To look armoured, a toy robot wears a ribbed pad in a second colour on the outside of its left thigh; 100,000 are needed each year. Measured from the thigh's seam plane and the floor, the thigh's curved surface lies 17.5 mm out at a height of 146 mm and 13.5 mm out at 165 mm, and has two 3 mm holes through its 2 mm wall, 2 mm ahead of the hip axis, at heights of 144 and 170 mm. The hanging arm passes outside, 22 mm from the seam plane at 180 mm high and 31 mm at 155 mm, and the pad has to stay on under a 90 N pull.

I make the pad a hollow shell of ABS, 1.5 mm thick, dyed through. It stands some 8 mm off the thigh, and moulded solid at that depth it would sink and cool slowly.

Its rim follows the thigh's surface with 0.05 mm to spare, so the glue line is thin and hardly shows. Two 2.8 mm pegs grow from inside the shell, pass the holes and set both place and angle.

The pad runs from 134 to 182 mm high and is 23 mm wide at most. It slopes inward toward the top, where the arm comes closest. Nine grooves at a pitch of 4 mm make the ribs. Their sides lean by 0.6 degrees, so at the pad's face they are 11.2 to 11.4 mm wide and 1.3 to 1.5 mm high, most at the bottom, where the pad is deepest. Each is 0.4 mm deep, which leaves 1.1 mm of wall behind it. They open outward, so they leave the mould in the same direction as the rest.

The part in CadQuery (millimetres):

```python
"""Left thigh pad. X runs back from the hip axis, Y up from the floor, and Z out from the thigh's seam plane."""

import math
import cadquery as cq

THIN_WALL = 1.5
DRAFT, RIB_DRAFT, PIN_DRAFT = 1.5, 0.6, 0.7  # flanks lean so far
PLAY = 0.2  # of a peg in its hole
FAR = 60  # beyond every shell
THIGH = [(116.5, -33, 18, 29, 24, 3.2), (130, -32, 20, 29, 22, 3.2), (146, -30, 22, 29, 17.5, 3.2), (165, -26.5, 22, 29, 13.5, 3.2),
         (178, -21.5, 18.5, 29, 11, 3), (185, -13.5, 12, 28, 8, 2.8), (188, -6, 5, 26, 4.5, 2.6)]
THIGH_PAD = [(133, -8, 4, 0, 25, 5), (138, -13, 9, 0, 28, 6), (160, -14, 10, 0, 22.5, 6), (178, -12, 8, 0, 17, 6), (182, -7, 3, 0, 13, 5)]
PAD_RIBS, PAD_RIB_PITCH, PAD_RIB_AT, PAD_RIB_W = 9, 4, (-2, 142), 11
LINE_W = 1.1
LINE_DEPTH = 0.4
PEG_D = 3
PAD_PEGS = [(-2, 144), (-2, 170)]


def sin(degrees):
    return math.sin(math.radians(degrees))


def cos(degrees):
    return math.cos(math.radians(degrees))


def tan(degrees):
    return math.tan(math.radians(degrees))


def smooth(rows, count):
    """Rows at even steps, on curves that pass through the given ones and never overshoot them."""
    steps = [math.hypot(b[0] - a[0], max(abs(v - u) for u, v in zip(a[1:4], b[1:4]))) for a, b in zip(rows, rows[1:])]
    rates = [[(v - u) / h for u, v in zip(a, b)] for a, b, h in zip(rows, rows[1:], steps)]
    slopes = [rates[0], *([2 * p * q / (p + q) if p * q > 0 else 0 for p, q in zip(a, b)] for a, b in zip(rates, rates[1:])), rates[-1]]
    out = []
    for i in range(count):
        s, k = i * sum(steps) / (count - 1), 0
        while k < len(steps) - 1 and s > steps[k]:
            s, k = s - steps[k], k + 1
        t, h = s / steps[k], steps[k]
        out.append([(1 + 2 * t) * (1 - t) ** 2 * a + t * (1 - t) ** 2 * h * p + t * t * (3 - 2 * t) * b + t * t * (t - 1) * h * q
                    for a, b, p, q in zip(rows[k], rows[k + 1], slopes[k], slopes[k + 1])])
    return out


def inset_rows(rows, inset, open_below):
    """The rows of the surface that lies so far inside."""
    if not inset:
        return rows
    fine, way = smooth(rows, 1500), math.copysign(1, inset)
    low, high = rows[0][0] + (-inset if open_below else inset), rows[-1][0] - inset
    out = []
    for row in smooth(rows, 40):
        y = low + (row[0] - rows[0][0]) * (high - low) / (rows[-1][0] - rows[0][0])
        at = max(y, rows[0][0])
        near = [(q, math.sqrt(max(inset ** 2 - (q[0] - at) ** 2, 0))) for q in fine if abs(q[0] - at) <= abs(inset) + 1e-6]
        out.append((y, way * max(way * q[1] + d for q, d in near), *(way * min(way * q[k] - d for q, d in near) for k in (2, 3)), row[4]))
    return out


def section(y, x0, x1, depth, n, base, slope, tilt):
    """Half a rounded outline from the base line to its depth; slope is the draft of its flanks, tilt that of an end."""
    middle, half, high = (x0 + x1) / 2, (x1 - x0) / 2, depth - base
    lean = min(slope * high, 0.6 * half)
    fine = []
    for k in range(401):
        c, rise = cos(k * 0.45), sin(k * 0.45) ** (2 / n) if 0 < k < 400 else 0
        fine.append(cq.Vector(middle + (half - lean * rise) * math.copysign(abs(c) ** (2 / n), c), y + tilt * high * rise, base + high * rise))
    run = [0]
    for a, b in zip(fine, fine[1:]):
        run.append(run[-1] + (b - a).Length)
    points = [fine[0]]
    for k in range(1, 16):
        s = run[-1] * k / 16
        i = sum(r <= s for r in run) - 1
        points.append(fine[i] + (fine[i + 1] - fine[i]) * ((s - run[i]) / (run[i + 1] - run[i])))
    points.append(fine[-1])
    ways = [cq.Vector(-lean, way * tilt * high, way * high).normalized() * (run[-1] / 16) for way in (1, -1)]
    curve = cq.Edge.makeSpline(points, tangents=ways, parameters=list(range(17)), scale=False)
    return cq.Wire.assembleEdges([curve, cq.Edge.makeLine(fine[-1], fine[0])])


def body(rows, inset=0, open_below=False):
    """The drafted outer half of a sculpted body, reaching a little past its seam; with inset, the same surface further in."""
    rows = [(y, x0, x1, depth, n) for y, x0, x1, _, depth, n in rows]
    rows = smooth(inset_rows(rows, inset, open_below), min(4 * len(rows) - 4, 24))
    wires = []
    for k, row in enumerate(rows):
        a, b = rows[max(k - 1, 0)], rows[min(k + 1, len(rows) - 1)]
        steep = min(math.hypot(1, max(abs(b[1] - a[1]), abs(b[2] - a[2])) / (b[0] - a[0])), 4)
        tilt = tan(DRAFT) * (1 - 2 * k / (len(rows) - 1))
        wires.append(section(*row, -0.8 - 0.3 * inset, tan(DRAFT) * steep, tilt))
    return cq.Workplane(obj=cq.Solid.makeLoft(wires))


def post(at, d, z0, z1, draft):
    """A round post or pin along Z, d across at z0, narrowing by its draft toward z1."""
    return cq.Solid.makeCone(d / 2, d / 2 - (z1 - z0) * tan(draft), z1 - z0, cq.Vector(*at, z0), cq.Vector(0, 0, 1))


def depth_at(rows, x, y):
    """How deep a sculpted body is at that place."""
    _, x0, x1, depth, n = min(smooth([(h, a, b, d, n) for h, a, b, _, d, n in rows], 200), key=lambda row: abs(row[0] - y))
    return depth * max(1 - abs((2 * x - x0 - x1) / (x1 - x0)) ** n, 0) ** (1 / n)


def bed(w, h, at, start):
    """A rectangle that widens toward the outside, for the grooves."""
    growth = 2 * (FAR - start) * tan(RIB_DRAFT)
    return (
        cq.Workplane("XY", origin=(*at, start))
        .rect(w, h)
        .workplane(offset=FAR - start)
        .rect(w + growth, h + growth)
        .loft(ruled=True)
    )


def make_left_thigh_pad():
    part = body(THIGH_PAD)

    groove = bed(PAD_RIB_W, LINE_W, PAD_RIB_AT, start=10)
    groove_floor = body(THIGH_PAD, LINE_DEPTH)
    for k in range(PAD_RIBS):
        part = part.cut(groove.translate((0, k * PAD_RIB_PITCH, 0)).cut(groove_floor))

    beyond_seam = cq.Workplane("XY", origin=(0, 100, 0)).rect(400, 600).extrude(-FAR)
    part = part.cut(body(THIGH_PAD, THIN_WALL).add(body(THIGH, -0.05, open_below=True)).add(beyond_seam))

    for at in PAD_PEGS:
        part = part.union(cq.Workplane(obj=post(at, PEG_D - PLAY, depth_at(THIGH, *at) - 3.2, depth_at(THIGH_PAD, *at) - 0.8, -PIN_DRAFT)))
    return part


result = make_left_thigh_pad()
```
